Gas enters our coating chamber through a 16 mm throat in the middle of the lid. It has to reach a 200 mm wafer, 52 mm below the lid's face, evenly enough for a film within 5% across the wafer. Please design the plate that spreads it.

The plate goes into a recess in the lid's underside, 14 mm deep. The upper 4 mm of the recess is 264.2 mm in bore and centres the plate; below that it widens to 278 mm, and purge gas flows down through the gap, which must stay open. The recess floor has eight M5 threads, 10 mm deep, on a 244 mm circle, the first at 22.5°.

The lid is heated to 120 °C and the platen under the wafer reaches 400 °C. The plate sees vacuum and reactive vapours, and comes off for stripping when film has built up. Yearly need: 20.

An even film needs equal flow from every hole, so the holes must resist the gas more than the way to them does. Ninety holes of 2 mm have 283 mm² together. The plenum above them, 222 mm wide and 6 mm high, offers π x 40 x 6 = 754 mm² at the first ring of holes.

The holes lie on five circles, 20 mm apart in radius, with 6, 12, 18, 24 and 30 holes. Each then serves about the same area, and the last circle, 200 mm, matches the wafer's edge. There is none in the middle, where the throat would blow straight through.

The plate is 264 mm across and fills the recess's 14 mm. Its solid rim, 21 mm wide, takes heat from the lid. The screw heads are sunk 6 mm deep, so none stands out towards the wafer.

6061 evens out the heat that the platen radiates. At twenty a year the plate is turned, then drilled on a mill.

The model, in CadQuery:

```python
"""Showerhead."""

import cadquery as cq

CLEAR = {3: 3.4, 4: 4.5, 5: 5.5, 6: 6.6, 8: 9, 10: 11, 12: 13.5}
LEAD_IN = 0.5
SHOWER_D = 264
SHOWER_T = 14
PLENUM_D = 222
PLENUM_H = 6
SHOWER_HOLE_D = 2
SHOWER_SCREWS, SHOWER_COUNTERBORE = (244 / 2, 22.5, 360, 8), (10, 6)

floor = SHOWER_T - PLENUM_H

showerhead = (
    cq.Workplane("XZ")
    .moveTo(0, 0)
    .lineTo((SHOWER_D - 1) / 2, 0)
    .lineTo(SHOWER_D / 2, LEAD_IN)
    .lineTo(SHOWER_D / 2, SHOWER_T - 1)
    .lineTo((SHOWER_D - 2) / 2, SHOWER_T)
    .lineTo(PLENUM_D / 2, SHOWER_T)
    .lineTo(PLENUM_D / 2, floor + 1)
    .tangentArcPoint((PLENUM_D / 2 - 1, floor), relative=False)
    .lineTo(0, floor)
    .close()
    .revolve(360, (0, 0, 0), (0, 1, 0))
)

for k in range(1, 6):
    showerhead = (
        showerhead.faces("<Z")
        .workplane(origin=(0, 0, 0))
        .polarArray(20 * k, 0, 360, 6 * k)
        .hole(SHOWER_HOLE_D)
    )

showerhead = (
    showerhead.faces("<Z")
    .workplane(origin=(0, 0, 0))
    .polarArray(*SHOWER_SCREWS)
    .cboreHole(CLEAR[5], *SHOWER_COUNTERBORE)
)

result = showerhead
```
